Close the motor space of a robot's wrist joint and hold the shaft's rear bearing. Heights count from the housing's seat, toward the cap.

The plate lies in a 71 mm bore and must shift 0.04 mm any way before it is fixed, so the running gear can centre the shaft. Four M3 threads lie at radius 31 mm, at 45°, 135°, 225° and 315°. The 20 × 27 × 4 bearing sits at 2.5 to 6.5 mm and takes thrust both ways. Windings, 37.6 mm inside, end 1.5 mm below the seat.

Three M3 studs for the circuit board stand at height 8, radius 31, at 60°, 180° and 300°. A brake pin's steel bush, 10 × 10 mm, ends at height 12.3, at radius 21 and 110°. It takes blows up to 850 N sideways. A clutch of 12 mm radius turns beside it, from height 9 up, and the clutch's star, 19.5 mm in radius, sweeps over it from height 13.1. Wires rise at 0°, beyond radius 20, 15 mm wide.

15,000 a year, indoors, warm.

Hub, bosses, ribs and a wire notch on one thin plate suit die casting in A380 at 15,000 a year. The fits, the holes and the studs' faces are machined.

The rim is turned to 70.92 mm, which gives the 0.04 mm of radial float, and the 3.4 mm screw holes allow it. Rim and bearing seat are cut in one chucking, so they run true to each other.

The bearing lies against a 1.5 mm lip above, and a groove below takes a snap ring; together they hold thrust both ways. The hub reaches 1.5 mm below the seat, level with the windings' end, which leaves 2.7 mm of metal below that groove.

The plate is 3.5 mm thick. Three bosses rise to 8 mm for the studs, and 4 mm ribs tie them to the hub. The bush has a 15 mm boss, clear of the clutch, and a seat reamed to 9.98 mm, so the steel stays tight in warm aluminium. A 2 mm vent lets air out under the pin.

The part in FreeCAD (millimetres):

```python
"""Small rear plate. The origin is where the housing's barrel and port cross; z points to the cap, x out of the port.
The housing's seat, from which the brief counts heights, lies at z = 7."""

import math
import FreeCAD as App
import Part
from FreeCAD import Vector

STOCK = 0.5  # on die-cast faces that are machined
LEAD = -0.4  # lead-in chamfer, as a corner of a profile
PLATE_FLOAT = 0.04  # radial room in which the rear plate is aligned; it moves the gear's cam by 0.03, more than the seats of gear and front bearing can be out of line
CLEAR = {2: 2.4, 3: 3.4, 4: 4.5, 5: 5.5, 8: 8.5}


class Small:
    """Sizes of the three wrist joints."""

    r = 38
    post_r, posts = 31, (60, 180, 300)
    # Motor, shaft and bearings
    shaft_r = 10
    bearing_r, bearing_w = 13.5, 4
    keeper_t, keeper_groove, hub_z = 1.2, 13.9, 5.5
    hub_r = 16.2
    plate_z, plate_screws, notch_x, notch_w = 7, (45, 135, 225, 315), 18.5, 18
    # Brake, encoders and board
    pin_r, pin_angle = 21, 110


PLATE_T = 3.5
PLATE_H = 8
PLATE_LIP = 1.5
STAR_Z = 13.1
PILOT_WALL = 2.5
BUSH_D = 10
BUSH_L = 10
BUSH_BOSS = 15
BUSH_VENT = 2
BUSH_SEAT = 9.98  # an undersize reamer, so that the n6 bush stays tight in warm aluminium
PIN_Z = STAR_Z - 0.8  # the pin's shoulder and the mouth of its bush


def polar(r, angle, z=0):
    return Vector(r * math.cos(math.radians(angle)), r * math.sin(math.radians(angle)), z)


def outline(corners):
    """Closed wire through (point, size) corners. A size rounds its corner, or chamfers it if it is negative."""
    ends, bends = [], []
    for i, (p, size) in enumerate(corners):
        if not size:
            ends.append((p, p))
            bends.append(None)
            continue
        u = (corners[i - 1][0] - p).normalize()
        v = (corners[(i + 1) % len(corners)][0] - p).normalize()
        if size < 0:
            a, b = p + u * -size, p + v * -size
            bends.append(Part.LineSegment(a, b).toShape())
        else:
            half = u.getAngle(v) / 2
            a, b = p + u * (size / math.tan(half)), p + v * (size / math.tan(half))
            middle = p + (u + v).normalize() * (size / math.sin(half) - size)
            bends.append(Part.Arc(a, middle, b).toShape())
        ends.append((a, b))
    edges = []
    for i, bend in enumerate(bends):
        edges.append(Part.LineSegment(ends[i - 1][1], ends[i][0]).toShape())
        if bend:
            edges.append(bend)
    return Part.Wire(edges)


def section(points):
    """Half section through (r, z) points. A third number rounds that corner, or chamfers it if it is negative."""
    return Part.Face(outline([(Vector(p[0], 0, p[1]), p[2] if len(p) == 3 else 0) for p in points]))


def turned(points):
    """Solid of revolution about z of a half section."""
    return section(points).revolve(Vector(0, 0, 0), Vector(0, 0, 1), 360)


def holes(d, r, angles, z0, z1):
    """Cutters for holes along z on a circle of radius r."""
    return [Part.makeCylinder(d / 2, abs(z1 - z0), polar(r, a, min(z0, z1))) for a in angles]


def race_t(s):
    """Thickness of a motor bearing's rings."""
    return (s.bearing_r - s.shaft_r) / 3


def rear_bearing_z(s):
    """The fixed bearing: the plate's lip and a snap ring take the gear's thrust either way."""
    return s.plate_z + PLATE_H - PLATE_LIP - s.bearing_w


def plate_notch(s, z, grow=0):
    """The way of the motor leads and of the wires from the port."""
    x0, x1, y = s.notch_x - grow, s.notch_x + s.r + grow, s.notch_w / 2 + grow
    return outline([(Vector(*p, z), 4 + grow) for p in ((x0, -y), (x1, -y), (x1, y), (x0, y))])


def rib(s, angle):
    """Drafted rib from the hub to a boss."""
    z, h = s.plate_z + 1, PLATE_H - 2.5
    wires = []
    for dz, inset in ((0, 0), (h, h * math.tan(math.radians(4)))):
        x0, x1, y = s.hub_r - 1.5 + inset, s.post_r - inset, 2 - inset
        corners = [Vector(*p, z + dz) for p in ((x0, -y), (x1, -y), (x1, y), (x0, y))]
        wires.append(Part.makePolygon(corners + corners[:1]))
    return Part.makeLoft(wires, True, True).rotated(Vector(0, 0, 0), Vector(0, 0, 1), angle)


def bush_core(s):
    """The cored lead of the seat for the brake pin's bush."""
    h = BUSH_L - STOCK
    return Part.makeCone(BUSH_D / 2 - 0.8, BUSH_D / 2 - 0.3, h, polar(s.pin_r, s.pin_angle, s.plate_z + PIN_Z - h))


def rear_plate_casting(s):
    z, edge, top = s.plate_z - STOCK, s.r - PILOT_WALL + STOCK, s.plate_z + PLATE_H
    seat, lip, roof = s.bearing_r - STOCK, s.shaft_r + race_t(s) + 0.3, top - PLATE_LIP - STOCK
    plate = turned([(seat, s.hub_z), (s.hub_r, s.hub_z), (s.hub_r + 0.2, z), (edge, z), (edge - 0.2, s.plate_z + PLATE_T),
                    (s.hub_r + 0.3, s.plate_z + PLATE_T, 1), (s.hub_r, top, 1), (lip + 0.1, top), (lip, roof), (seat - 0.5, roof)])
    bosses = [Part.makeCone(4.2, 3.8, PLATE_H + STOCK - 1, polar(s.post_r, a, s.plate_z + 1)) for a in s.posts]
    bosses.append(Part.makeCone(BUSH_BOSS / 2 + 0.35, BUSH_BOSS / 2, PIN_Z - 1, polar(s.pin_r, s.pin_angle, s.plate_z + 1)))
    ribs = [rib(s, angle) for angle in s.posts]  # ribs from the hub to the bosses
    plate = plate.multiFuse(bosses + ribs).removeSplitter()
    grow = PLATE_H * math.tan(math.radians(3))
    notch = Part.makeLoft([plate_notch(s, z), plate_notch(s, z + PLATE_H, grow)], True, True)
    return plate.cut(notch).cut(bush_core(s))


s = Small

plate = rear_plate_casting(s)
z, edge = s.plate_z, s.r - PILOT_WALL - PLATE_FLOAT
inner, groove = s.hub_r + 0.5, rear_bearing_z(s)
cutters = holes(10, s.post_r, s.posts, z + PLATE_H, z + PLATE_H + 1)
cutters.append(turned([(inner, z - 2), (s.r, z - 2), (s.r, z + PLATE_H), (edge, z + PLATE_H), (edge, z, LEAD), (inner, z)]))
cutters += holes(2 * s.bearing_r, 0, [0], s.hub_z - 1, z + PLATE_H - PLATE_LIP)
cutters += holes(2 * s.keeper_groove, 0, [0], groove - s.keeper_t - 0.1, groove)
cutters.append(Part.makeCone(s.bearing_r - LEAD, s.bearing_r - LEAD - 1, 1, Vector(0, 0, s.hub_z)))
for d, r, angles in ((3, s.post_r, s.posts), (CLEAR[3], s.post_r, s.plate_screws), (BUSH_VENT, s.pin_r, [s.pin_angle])):
    cutters += holes(d, r, angles, z - 1, z + PLATE_H)
cutters += holes(BUSH_SEAT, s.pin_r, [s.pin_angle], z + PIN_Z - BUSH_L, z + PIN_Z)
cutters.append(Part.makeCone(BUSH_D / 2 - LEAD - 1, BUSH_D / 2 - LEAD, 1, polar(s.pin_r, s.pin_angle, z + PIN_Z - 1)))
for cutter in cutters:
    plate = plate.cut(cutter)

result = plate.removeSplitter()
Part.show(result)
```
